- Sets a servo motor, shaft down, in line with a strain wave reducer at a robot's elbow.
- Datum: the arm's seat, z up. Under it is a 6 mm web with a Ø56 hole, and then the reducer.
- The arm's milled seat is Ø90.6.
- Motor: flange at z 10, pilot Ø50 × 3, four M5 screws from above on Ø70 at 45°; 60 mm square body.
- Twelve M3 screws on Ø84, the first at 0°, come from above and clamp this part, the web and the reducer.
- The reducer's input hub, Ø22, turns in the middle and reaches z 5. Grease must stay below; a 22 × 35 × 7 shaft seal fits it. The joint to the arm must be greasetight too.
- The motor reacts with about 1.1 N m at the joint's peak.
- Need: 1,000 a year, for a dry cleanroom.

Motor and reducer must be concentric, so I turn this in 6061-T6 with both centring diameters on one part. The nose fits the arm's Ø56 hole. It is 5.5 mm long in a 6 mm web, so it can't touch the reducer and lift the clamped joint.

The body is Ø90 and 10 mm thick, which gives the motor's M5 screws almost two diameters of thread. The pilot seat is 3.5 mm deep, so the motor rests on its flange. The M3 heads fall beside the square motor's corners, where there is room for them.

The seal has a Ø35 seat, 7 mm deep, directly under the pilot. The throat narrows to Ø28 and leaves a shoulder for it. A groove 2 mm wide round the nose holds an O-ring of 1.5 mm cord against the arm's bore, which closes the other way out for grease.

CAD program (build123d, mm):

```python
"""J2 motor adapter."""

import math
from collections import namedtuple
from build123d import *

def polar(radius, *angles):
    return [(radius * math.cos(math.radians(a)), radius * math.sin(math.radians(a))) for a in angles]


def circle_of(diameter, count, first=0):
    return polar(diameter / 2, *(first + 360 * k / count for k in range(count)))


Holes = namedtuple("Holes", "kind size at z depth way", defaults=[-1])
PITCH = {3: 0.5, 4: 0.7, 5: 0.8, 6: 1, 8: 1.25}
CLEAR = {3: 3.4, 4: 4.5, 5: 5.5, 6: 6.6, 8: 9}
RUN_OUT = 2.5  # pitches of core hole under a blind thread
LEAD_IN = 0.5  # chamfer on seats and spigots
PLAY = 0.03  # taken off a spigot that centres
INNER_Z = 184.5
OUTER_Z = 244
Servo = namedtuple("Servo", "frame corner length flange pilot circle screw shaft reach key tip brake")
J2_MOTOR = Servo(60, 79, 86, 7, 50, 70, 5, 14, 30, 5, 5, 0)
MOTOR_PILOT = 3
Reducer = namedtuple("Reducer", "outside circle screw race height spline spline_circle width teeth hub hub_from shaft_end flange_ring spline_ring")
J2_REDUCER = Reducer(90, 84, 3, 70, 29, 70, 62, 8.5, 50.8, 22, -11, 14, 74, 53)
REDUCER_SCREWS = 12
J2_SEAL = 35
SEAL_WIDTH = 7
INNER_HEIGHT = 49
J2_PILOT_DEPTH = 7
J2_SEAT = INNER_HEIGHT - J2_PILOT_DEPTH
J2_FLANGE_Z = INNER_Z + J2_SEAT + J2_REDUCER.height - OUTER_Z
J2_WEB = 6
ADAPTER_SPIGOT = 56
J2_DECK = J2_FLANGE_Z + J2_WEB
J2_FLANGE_HOLES = Holes("plain", CLEAR[3], circle_of(J2_REDUCER.circle, REDUCER_SCREWS), J2_DECK, J2_WEB)
ADAPTER_D = 90
ADAPTER_T = 10
ADAPTER_NOSE = 5.5
ADAPTER_THROAT = 28
ADAPTER_HOLES = Holes("plain", CLEAR[3], J2_FLANGE_HOLES.at, ADAPTER_T, ADAPTER_T)
ADAPTER_TAPS = Holes("tapped", 5, circle_of(J2_MOTOR.circle, 4, 45), ADAPTER_T, ADAPTER_T)
BOTTOM = (Align.CENTER, Align.CENTER, Align.MIN)
CUT = Mode.SUBTRACT


def section(*points):
    """Half section through the z axis, from (radius, z) points."""
    return Face(Wire.make_polygon([(r, 0, z) for r, z in points]))


def post(d, z0, z1, at=((0, 0),), mode=Mode.ADD):
    with Locations(*[(x, y, min(z0, z1)) for x, y in at]):
        Cylinder(d / 2, abs(z1 - z0), align=BOTTOM, mode=mode)


def turn(*points, at=((0, 0),), mode=Mode.ADD):
    """A revolved feature about z, at each of the places."""
    with Locations(*at):
        add(Solid.revolve(section(*points), 360, Axis.Z), mode=mode)


def seat(d, mouth, floor, x=0):
    """A bored seat with a lead-in at its mouth."""
    way = math.copysign(1, floor - mouth)
    turn((0, mouth), (d / 2 + LEAD_IN, mouth), (d / 2, mouth + way * LEAD_IN), (d / 2, floor), (0, floor), at=[(x, 0)], mode=CUT)


def drill(*groups, plane=Plane.XY):
    for h in groups:
        steps = [(0, 0), (h.size / 2, 0), (h.size / 2, h.depth)]
        if h.kind == "blind":
            core, end = (h.size - PITCH[h.size]) / 2, h.depth + RUN_OUT * PITCH[h.size]
            steps += [(core, h.depth), (core, end), (0, end + core * math.tan(math.radians(20)))]
        else:
            steps += [(0, h.depth)]
        turn(*[(r, h.z + h.way * d) for r, d in steps], at=[plane.location * Pos(x, y) for x, y in h.at], mode=CUT)


def groove(root, outside, z0, z1):
    turn((root / 2, z0), (outside / 2, z0), (outside / 2, z1), (root / 2, z1), mode=CUT)


ADAPTER_GROOVE = (ADAPTER_SPIGOT - 2.4, -1.5, -3.5)  # root, from, to

rim, nose, pilot = ADAPTER_D / 2, (ADAPTER_SPIGOT - PLAY) / 2, ADAPTER_T - MOTOR_PILOT - 0.5
with BuildPart() as adapter:
    turn((0, -ADAPTER_NOSE), (nose - LEAD_IN, -ADAPTER_NOSE), (nose, LEAD_IN - ADAPTER_NOSE), (nose, 0), (rim - LEAD_IN, 0), (rim, LEAD_IN), (rim, ADAPTER_T - LEAD_IN), (rim - LEAD_IN, ADAPTER_T), (0, ADAPTER_T))
    groove(ADAPTER_GROOVE[0], ADAPTER_D, *ADAPTER_GROOVE[1:])
    seat(J2_MOTOR.pilot, ADAPTER_T, pilot)
    seat(J2_SEAL, pilot, pilot - SEAL_WIDTH)
    post(ADAPTER_THROAT, -ADAPTER_NOSE, ADAPTER_T, mode=CUT)
    drill(ADAPTER_HOLES, ADAPTER_TAPS)

result = adapter.part
```
